- Job: close the underside of a robot's hollow cast base, so that swarf and dust swept across the floor stay away from the cables inside.
- The base has a round recess in its underside, 436 mm across and 12 mm deep from the floor. The opening to be covered is about 406 mm across.
- Eight M5 threads lie in the recess on a 421 mm circle, evenly spaced, the first at 22.5°.
- Nothing may stand below the floor line; the base is bolted down flat.
- The part carries only its own weight. It is fitted from below while the base stands on trestles, and taken off for work on the cables.
- Quantity: 200 a year.

Since the cover carries nothing but itself, a plain disc is enough: 2 mm S235 sheet, laser-cut and painted. It weighs about 2.3 kg, light enough to hold up with one hand while the first screws go in.

The diameter is 434 mm, which leaves 1 mm all round in the recess and a 14 mm wide ring of contact outside the opening. Eight 6 mm holes give the M5 screws half a millimetre of play all round, so the cast base and the cut sheet line up without fitting.

Height is the only tight dimension. The recess is 12 mm deep; the sheet takes 2 mm and an M5 cap head 5 mm, so the heads stay 5 mm above the floor and need no countersinks.

The model, in build123d:

```python
"""Floor cover. z = 0 is its underside, which lies 10 mm above the floor; the seats of the cover and of its screws are given from the floor."""

import math
from collections import namedtuple
from build123d import *

FLOOR_COVER = (434, 2, 12)  # the cover under the base: diameter, thickness, z of its seat


def polar(r, angle, centre=(0, 0)):
    return centre[0] + r * math.cos(math.radians(angle)), centre[1] + r * math.sin(math.radians(angle))


def circle_of(count, diameter, start=0, centre=(0, 0), skip=()):
    return [polar(diameter / 2, start + 360 * k / count, centre) for k in range(count) if k not in skip]


Screws = namedtuple("Screws", "way points seat d length")  # way: where the heads look
FLOOR_SCREWS = Screws("-Z", circle_of(8, FLOOR_COVER[0] - 13, 22.5), FLOOR_COVER[2] - FLOOR_COVER[1], 5, 14)

with BuildPart() as cover:
    with BuildSketch():
        Circle(FLOOR_COVER[0] / 2)
        with Locations(*FLOOR_SCREWS.points):
            Circle((FLOOR_SCREWS.d + 1) / 2, mode=Mode.SUBTRACT)
    extrude(amount=FLOOR_COVER[1])

result = cover.part
```
